- Task: support the back of a robot thumb's base, so that a sideways knock does not bend the drive motor's shaft.
- Datum: the thumb's first axis, with x and y in the plane of the part.
- It turns on a fixed, greased Ø3 steel pin at (0, 0), of which 1.5 mm is usable.
- It fixes to the thumb base's flat end, which has two M2 threads at (12.5, 8.5) and (27.5, 8.5).
- A second motor, Ø11.8, passes through the same plane at (20, 0). Its plug sticks out toward −y.
- The drive motor's clamp stands still in the same plane. At the end of the thumb's 90° swing its corner comes to (8.5, 6.5) at the plate's face toward the motor and, by a fillet of the clamp, to (8.5, 5.04) at the other face. The clamp lies from there toward −x and +y.
- Gap available along the pin: 2.2 mm.
- Load: 20 N on the thumb tip, 104 mm out, over a bearing span of 15.6 mm. That is about 133 N on the pin.
- Slow, part-turn motion indoors; four a year.

With 2.2 mm of room there is no space for a bush, so the plate itself has to be the bearing. Phosphor bronze 2 mm thick runs well on a greased steel pin. Over the usable 1.5 mm, 133 N gives 133 / (3 × 1.5) = 30 MPa, which is acceptable for slow part-turns.

The outline is laser cut. The pin hole is then reamed to 3.03 mm, because a cut edge is too rough to run on.

The second motor stands in the straight path from the pin to the far screw. The plate therefore arches over it with a hollow of 6.2 mm radius, 0.3 mm clear of the can, and stays open on the plug's side. The arch is still 5.5 mm deep above the motor. A second hollow, of 2.5 mm radius round (6.5, 6.5), is there for the corner of the drive motor's clamp. At full swing it has 0.5 mm to spare at the face toward the motor, but at the other face, where the clamp has its fillet, only 2.5 − √(2² + 1.46²) = 0.02 mm. A laser cut does not hold that, so the cheek as drawn may rub on the clamp: the hollow must grow to 3 mm radius, which leaves 0.5 mm there too. The eye round the pin has a 4.5 mm radius, and the screw holes have 0.4 mm of play, so the cheek can settle on its pin before it is tightened.

The part in build123d (millimetres):

```python
"""Thumb base cheek."""

import math
from build123d import *

def grid(xs, ys):
    return [(x, y) for x in xs for y in ys]


def both(v):
    return -v, v


GEARMOTOR_W = 12
FAR_CHEEK_T = 2
FAR_CHEEK_R = 4.5
THUMB_RADIUS = 20
THUMB_WALL = 5
CLEAR = {2: 2.4, 2.5: 2.9, 3: 3.4, 4: 4.5, 5: 5.5, 6: 6.6, 8: 9}
CENTRE = [(0, 0)]


def band(*posts):
    """The face inside a band drawn anticlockwise round posts (x, y, r): r = 0 is a sharp corner, r < 0 a hollow one."""
    ways = [math.atan2(b[1] - a[1], b[0] - a[0]) + math.asin((a[2] - b[2]) / math.dist(a[:2], b[:2])) for a, b in zip(posts, posts[1:] + posts[:1])]
    touch = lambda p, way: Vector(p[0] + p[2] * math.sin(way), p[1] - p[2] * math.cos(way))
    edges = []
    for k, p in enumerate(posts):
        come, go = ways[k - 1], ways[k]
        turn = (go - come) % math.tau if p[2] > 0 else -((come - go) % math.tau)
        if p[2] and 1e-6 < abs(turn) < math.tau - 1e-6:
            edges.append(Edge.make_three_point_arc(touch(p, come), touch(p, come + turn / 2), touch(p, go)))
        edges.append(Edge.make_line(touch(p, go), touch(posts[(k + 1) % len(posts)], go)))
    return Face(Wire(edges))


def disc(d, centre=(0, 0)):
    return Face(Wire.make_circle(d / 2, Plane((*centre, 0))))


def pad(faces, z0, z1, on=Plane.XY, mode=Mode.ADD):
    faces = faces if isinstance(faces, list) else [faces]
    extrude([on.offset(z0) * face for face in faces], abs(z1 - z0), dir=on.z_dir * (z1 - z0), mode=mode)


def pocket(faces, z0, z1, on=Plane.XY):
    pad(faces, z0, z1, on, Mode.SUBTRACT)


def holes(points, d, z0, z1, on=Plane.XY):
    pocket([disc(d, p) for p in points], z0, z1, on)


PIN_D = 3
LINK_R = 3.2
FAR_CHEEK_BORE = PIN_D + 0.03
BASE_CHEEK_SCREWS = grid([THUMB_RADIUS + x for x in both(7.5)], [(GEARMOTOR_W + THUMB_WALL) / 2])


def far_cheek(plan, screws):
    with BuildPart() as part:
        pad(plan, 0, FAR_CHEEK_T)
        holes(CENTRE, FAR_CHEEK_BORE, 0, FAR_CHEEK_T)
        holes(screws, CLEAR[2], 0, FAR_CHEEK_T)
    return part.part


near, far = ((*p, LINK_R) for p in BASE_CHEEK_SCREWS)

result = far_cheek(band((0, 0, FAR_CHEEK_R), (10, 0, 3), (THUMB_RADIUS, 0, -GEARMOTOR_W / 2 - 0.2), far, near, (6.5, 6.5, -2.5)), BASE_CHEEK_SCREWS)
```
